- Stiffens the head of a stacker's moving mast stage, where two rams push up and two chain sheaves pull down.
- Datum: underside of the mast's top plate; sideways from the middle.
- Rams push the top plate with 15.6 kN each at ±70 mm, 37 mm behind the mast's rear plane.
- Sheaves pull down with 14.9 kN each; their chains run at ±140 mm. The nearest plates that hold them have their inner faces at ±109.3 mm and hang from the top plate.
- Fixed parts stand 3.35 mm behind the mast's rear plane. With the mast down, the ram heads come up to 233 mm below the datum.
- All neighbours are weldable steel. One per truck, 100 a year.

The rams push between the sheaves, so the top plate alone would bow upward in the middle. A plate on edge beneath it is the cheapest stiffener: a rectangle of 12.7 mm S355, laser cut and welded in.

It is 218.6 mm wide and fills the space between the two inner sheave plates, so it also props them against leaning inward. It hangs 169 mm down from the top plate, which leaves 64 mm over the ram heads.

At that depth its section modulus is 12.7 x 169² / 6 = 60,000 mm³. A ram's 15.6 kN, 70 mm inside the chain's pull, bends it with only 18 MPa. Stiffness and long weld seams are the point here.

The rear face lies in the mast's rear plane. That is near the rams, and 3.35 mm ahead of the fixed parts. Its edges are tumbled, and it needs no holes.

CAD program (build123d, mm):

```python
"""Upper tie, drawn flat: x sideways from the middle, y up from the floor with the mast down, z forward from the rear face.

The top plate's underside, the datum, is at y = INNER_TOP.
"""

from build123d import *

PLATE_13 = 12.7
PLATE_16 = 15.88
SHIM = 2
MAST_H = 1965
INNER_TOP = MAST_H - PLATE_16
UPPER_TIE_Z = 1780
CHAIN_Y = 140
SHEAVE_W = 46
CHAIN_GROOVE = 24
SHEAVE_RIM = 4
SHEAVE_Y = CHAIN_Y - CHAIN_GROOVE / 2 - SHEAVE_RIM
HANGER_YS = (SHEAVE_Y - SHIM - PLATE_13, SHEAVE_Y + SHEAVE_W + SHIM)


def outline(*corners, on=Plane.XY):
    """A closed sketch through corners (x, y) or (x, y, radius)."""
    with BuildSketch(on) as sketch:
        Polygon(*[c[:2] for c in corners], align=None)
        for c in corners:
            if len(c) > 2:
                fillet(sketch.vertices().sort_by_distance((c[0], c[1], 0))[0], c[2])
    return sketch.sketch


def oblong(x0, x1, y0, y1, r=0, on=Plane.XY):
    return outline(*[(x, y, r) if r else (x, y) for x, y in ((x0, y0), (x1, y0), (x1, y1), (x0, y1))], on=on)


with BuildPart() as tie:
    extrude(oblong(-HANGER_YS[0], HANGER_YS[0], UPPER_TIE_Z, INNER_TOP), PLATE_13)

result = tie.part
```
